- Hides the hub and centre screw of a robot's drive wheel. A technician must be able to pull it off by hand to reach the screw.
- Positions are depths from the outer face of the wheel's rim, which is 96 mm across outside and 88 mm inside.
- The rubber tyre begins at the rim's 96 mm and stands 3 mm out beyond that face, all round the cap.
- The wheel's web lies from 17 to 30 mm deep. It has six plain 20 mm holes, centred 28 mm from the axis.
- Screw head and washer, 20 mm across, stand 6.5 mm out from the web.
- Behind the web there is free room down to 44 mm, where fixed parts begin.
- The wheel turns at up to 100 rpm and runs over 5 mm strips. The cap must not rattle loose.
- Indoors, wiped clean, kicked now and then. 600 pieces a year.

A cap that comes off by hand and shows no screw calls for snaps, and the web's holes offer a place to catch. I mould it in ABS as a shallow dish, about 95 mm across and 11.5 mm high, which rests on the rim. Its wall is 2.5 mm and its face 2 mm.

Two arms, 8 mm wide and opposite each other, reach through two of the holes and hook behind the web. Each is 3.3 mm thick at its root and bends by 0.7 mm to pass. Over about 31 mm of length the strain is at most 1.5 × 3.3 × 0.7 / 31² = 0.4%, which ABS takes many times. The hook's back slopes at 45°, so a straight pull frees it. An arm is 3 mm thick on average (8 × 3³ / 12 = 18 mm⁴). The foot that joins it to the dish's face, 9.5 mm long and 4.5 mm thick (8 × 4.5³ / 12 = 61 mm⁴), bends with it, so the hook presses with 3 × 2200 × 0.7 / (31³ / 18 + (40.5³ − 31³) / 61) = 2.0 N. With a friction of 0.3 the two let go at 2 × 2.0 × 1.3 / 0.7 = 7.4 N, thirty times the cap's weight.

The dish's height is there for the grip. A dish 6.5 mm high offers too little for that pull: 3.5 mm of it stands out beyond the tyre, and 2 mm of that is rounded, which leaves the fingers 1.5 mm of straight edge. At 11.5 mm they get 6.5 mm of straight edge, and at a friction of 0.4 a squeeze of 7.4 / (2 × 0.4) = 9 N is enough to pull it off.

The arms end 34.5 mm deep, clear of the fixed parts behind. The hooks are undercut, so a slide in the mould forms each arm.

The part in FreeCAD (millimetres):

```python
"""Wheel cap. z runs outward along the wheel's axis; the rim's outer face, from which depths are counted, is at z = 224 (CAP_SEAT)."""

import FreeCAD as App
import Part
from FreeCAD import Vector
from math import radians, tan

UP = Vector(0, 0, 1)

WALL = 2.5
TAPER = 1
RIB_TAPER = 0.6
WHEEL_X = 205
TYRE_WIDTH = 44
WEB_X = 194
RIM_R = 48
RIM_WIDTH = 40
HUB_HOLE = 20
HUB_CIRCLE = 28


def patch(xs, ys, z):
    """A rectangle between two values on each axis."""
    return polygon([(xs[0], ys[0], z), (xs[1], ys[0], z), (xs[1], ys[1], z), (xs[0], ys[1], z)])


def polygon(points):
    return Part.makePolygon([Vector(*p) for p in points + points[:1]])


RIM_X = WHEEL_X + TYRE_WIDTH / 2 - 3 - RIM_WIDTH
CAP_SEAT, CAP_HEIGHT, SNAP_X, SNAP_WIDTH, SNAP_END = RIM_X + RIM_WIDTH, 11.5, HUB_CIRCLE + HUB_HOLE / 2 - 3.5, 8, WEB_X - 4.5  # the height gives fingers 6.5 mm of straight edge beyond the tyre


def snap_back(z):
    """The x of the drafted back of a snap arm, which is at SNAP_X under the cap's rim."""
    return SNAP_X + (CAP_SEAT - z) * tan(radians(RIB_TAPER))


def cap_room(depth):
    """A drafted round body that widens downward from its floor, whose edge is rounded."""
    height = CAP_HEIGHT - depth * 0.8
    radius = RIM_R - 0.4 - depth
    body = Part.makeCone(radius + height * tan(radians(TAPER)), radius, height, Vector(0, 0, CAP_SEAT))
    edge = [e for e in body.Edges if isinstance(e.Curve, Part.Circle) and abs(e.CenterOfMass.z - CAP_SEAT - height) < 0.001]
    return body.makeFillet(2 - depth / 3, edge)


def snap_rib(xs, ys, height):
    """A drafted block that widens upward from the cap's seat."""
    grow = height * tan(radians(TAPER))
    top = patch((xs[0] - grow, xs[1] + grow), (ys[0] - grow, ys[1] + grow), CAP_SEAT + height)
    return Part.makeLoft([patch(xs, ys, CAP_SEAT), top], True, True)


hole, tip, barb = HUB_HOLE / 2 - 0.2, WEB_X + 0.15, 0.9

# its hook's back slopes by 45 degrees, and the two let go at a pull of about 7 N, thirty times the cap's weight
profile = [(0, CAP_SEAT), (hole, CAP_SEAT), (hole, tip), (hole + barb, tip - barb), (hole + barb, tip - 1.4), (hole - 0.6, SNAP_END), (0, SNAP_END)]
plug = Part.Face(polygon([(HUB_CIRCLE - r, 0, z) for r, z in profile])).revolve(Vector(HUB_CIRCLE, 0, 0), UP, 360)
y = -SNAP_WIDTH / 2
slab = Part.Face(polygon([(snap_back(0), y, 0), (RIM_R, y, 0), (RIM_R, y, 300), (snap_back(300), y, 300)])).extrude(Vector(0, SNAP_WIDTH, 0))
rib = snap_rib((SNAP_X, HUB_CIRCLE + hole + barb + 0.1), (-SNAP_WIDTH / 2, SNAP_WIDTH / 2), CAP_HEIGHT - 1)
snap = plug.common(slab).fuse(rib)

part = cap_room(0).cut(cap_room(WALL))
part = part.multiFuse([snap, snap.rotated(Vector(0, 0, 0), UP, 180)])

result = part.removeSplitter()
Part.show(result)
```
